Near-boiling drinking water leaves a bar's tap here and falls into an open kettle.

- The nozzle hangs under a tube whose floor is 2 mm thick, with a 12.2 mm hole.
- Inside the tube, a push-in elbow stands on that floor. It has a female M12 x 1 thread, 7 mm deep, with its own sealing ring. Nothing else holds the elbow down.
- Flow: 3 l/min through a 6 mm hose.
- A bought insert that calms the jet, 12 mm across and 8 mm long, has to sit at the outlet and be replaceable.
- The kettle's rim is 89 mm below the tube and rises 25 mm when the kettle is lifted, so the nozzle may hang down 30 mm at most.
- Quantity: 120 a year.

Hot drinking water and a thread point to stainless steel. It is a small round part, so it is turned from 304 bar, given two milled flats and polished.

The stem is M12 x 1 and 8 mm long. It passes the 2 mm floor and leaves 6 mm in the elbow's thread. Below it the body widens to 18 mm, and this shoulder pulls the elbow down on the tube, so one part joins the water path and clamps the fitting. A plain round, polished body would give a spanner no hold, either to clamp the elbow or to take the nozzle off and push a worn insert out through the bore. So it has two flats, 16 mm across and 9 mm high, directly below the shoulder. The jaw of a 16 mm spanner, up to about 8 mm thick, fits between the tube and the step under the flats; they leave 5 mm of wall round the bore.

The body is 20 mm long, which leaves 44 mm to the rim of a lifted kettle. A 6 mm bore matches the hose. From below, a seat is reamed to 11.98 mm, a light press fit for the 12 mm insert. It is 8.5 mm deep, so the 8 mm insert sits fully inside, and 3 mm of wall remains round it. The drill's cone above the seat widens the water's way towards the insert.

The part in CadQuery (millimetres):

```python
"""Tap nozzle."""

import cadquery as cq

NOZZLE_D = 12
NOZZLE_STEM = 8
HOSE_BORE = 6
JET_INSERT = (12, 8)
NOZZLE_L = 20
NOZZLE_FLATS = (16, 9)  # for a spanner, directly below the shoulder: across, high


def nozzle():
    body = (
        cq.Workplane("XY")
        .circle(9)
        .extrude(-NOZZLE_L)
        .faces("<Z")
        .edges()
        .chamfer(1)
    )
    stem = (
        cq.Workplane("XY")
        .circle(NOZZLE_D / 2)
        .extrude(NOZZLE_STEM)
        .faces(">Z")
        .edges()
        .chamfer(0.7)
    )
    return body.union(stem).faces(">Z").workplane().hole(HOSE_BORE)


def insert_seat():
    """The reamed blind hole for the jet insert, with its conical end."""
    r = (JET_INSERT[0] - 0.02) / 2
    end = -NOZZLE_L + JET_INSERT[1] + 0.5
    return (
        cq.Workplane("XZ")
        .polyline([(0, -NOZZLE_L - 0.5), (r, -NOZZLE_L - 0.5), (r, end), (0, end + 0.6 * r)])
        .close()
        .revolve(360, (0, 0, 0), (0, 1, 0))
    )


flats = (
    cq.Workplane("XY")
    .pushPoints([(0, s * (NOZZLE_FLATS[0] / 2 + 5)) for s in (-1, 1)])
    .rect(20, 10)
    .extrude(-NOZZLE_FLATS[1])
)

tap_nozzle = nozzle().cut(insert_seat()).cut(flats)

result = tap_nozzle
```
